Under a crusher's sliding block hangs a bracket that takes the push of a return spring. The bracket is a plate 25.4 thick and 180 wide, fixed to the front edge of a level base. The base reaches 155 mm rearward from the corner between them, and the angle in that corner is 82.5 degrees.

The spring pushes the bracket forward with 3.2 to 7 kN, 275 times a minute. Its line of force crosses the bracket 159 mm below the base, midway across. Behind the bracket the spring's seat is 112 in diameter.

Stiffen the corner with one part on either side of the spring. A weld already runs along the corner itself. The place is open to falling stones and dust. That makes 120 a year.

Without help, the bracket would bend at its root with every stroke: 7000 × 159 / (180 × 25.4² / 6) = 58 MPa, right in the weld. Two braces behind it, each joined to the base over 125 mm, bring this down to about 13 MPa even if they carried all of it.

Each is a flat piece of 15.88 mm S235, cut to profile and welded to both plates. The two edges meet at 82.5 degrees, so the brace also sets the bracket's angle during welding. It runs 165 mm down the bracket, just past the spring's line of force, so that it backs the plate over the whole lever of 159 mm.

The inner corner is cut off 20 mm along both edges and clears the existing weld. The outer ends are blunt, 20 mm high, because a sharp toe would melt away under the arc. The outline is flat, so one piece serves both sides.

The part in CadQuery (millimetres):

```python
"""Bracket brace. From the corner between base and bracket"""

from math import cos, radians, sin
import cadquery as cq

T16 = 15.88
SETBACK = 5
GUSSET_TOE = 20
GUSSET_SNIPE = 20
ROD_RISE = 7.5
BASE_L = 155
BRACE_H = 165


def polar(length, angle, start=(0, 0)):
    return start[0] + length * cos(radians(angle)), start[1] + length * sin(radians(angle))


snipe, foot = (polar(length, ROD_RISE - 90) for length in (GUSSET_SNIPE, BRACE_H))
end = BASE_L - 2 * SETBACK

result = (
    cq.Workplane("XY")
    .polyline([(GUSSET_SNIPE, 0), snipe, foot, polar(GUSSET_TOE, ROD_RISE, foot), (end, -GUSSET_TOE), (end, 0)])
    .close()
    .extrude(T16)
)
```
